At each end of a roller carriage's travel, a pair of shock absorbers stops it, one on each side plate of the machine's head. Design the piece that holds one absorber to its plate.

- Absorber: M25 x 1.5 body, 34 mm long behind a 30 mm stop collar. Its axis lies parallel to the plate, 16 mm off its face.
- It takes 20 J in 8 mm, then the collar is the solid stop.
- Side plate: 12 mm steel with two M6 threads, 38 mm apart, in a line square to the absorber's axis and centred on it.
- The carriage's own plate passes 34 mm off the side plate, so nothing may stand out further than 33 mm.
- Fitted from the carriage's side, before the head is closed.
- 480 a year.

20 J over 8 mm is a mean push of 2.5 kN, acting 16 mm off the plate. A plain block does this: 20 x 58 x 32 mm, sawn from S235 flat bar, with the M25 x 1.5 thread right through its 20 mm.

The 32 mm depth leaves 3.5 mm of steel on either side of the thread and keeps 2 mm clear of the passing carriage. For the same reason the two screws are countersunk: a cap head would stand in the carriage's way. They go in from the inner face and right through the block into the plate.

The push tries to tip the block over its 20 mm foot. With a 10 mm lever to the edge, each M6 screw sees 2.5 × 16 / 10 / 2 = 2 kN, which it can carry.

The model, in build123d:

```python
"""Absorber block. Its foot on the side plate is at z = 0 and it stands out toward -z; the absorber's axis runs along x."""

from build123d import *

CLEAR = {4: 4.5, 5: 5.5, 6: 6.6, 8: 9, 10: 11, 12: 13.5, 16: 17.5}
SINK = 2.24  # ISO 10642 head, in diameters
RAIL_W = 20
BLOCK_H = 32
ABSORBER_D = 25
HOLDER_L, HOLDER_HOLES = 58, 38  # the block's length, and the distance between its screws
MAX = (Align.CENTER, Align.CENTER, Align.MAX)


def facing(x, y, z, way):
    """A place on a face that looks along way."""
    return Location(Plane((x, y, z), z_dir=way))


with BuildPart() as part:
    Box(RAIL_W, HOLDER_L, BLOCK_H, align=MAX)
    with Locations(*[facing(0, s * HOLDER_HOLES / 2, -BLOCK_H, (0, 0, -1)) for s in (-1, 1)]):
        CounterSinkHole(CLEAR[6] / 2, 6 * SINK / 2, counter_sink_angle=90)
    with Locations(facing(RAIL_W / 2, 0, -BLOCK_H / 2, (1, 0, 0))):
        Hole(ABSORBER_D / 2)

result = part.part
```
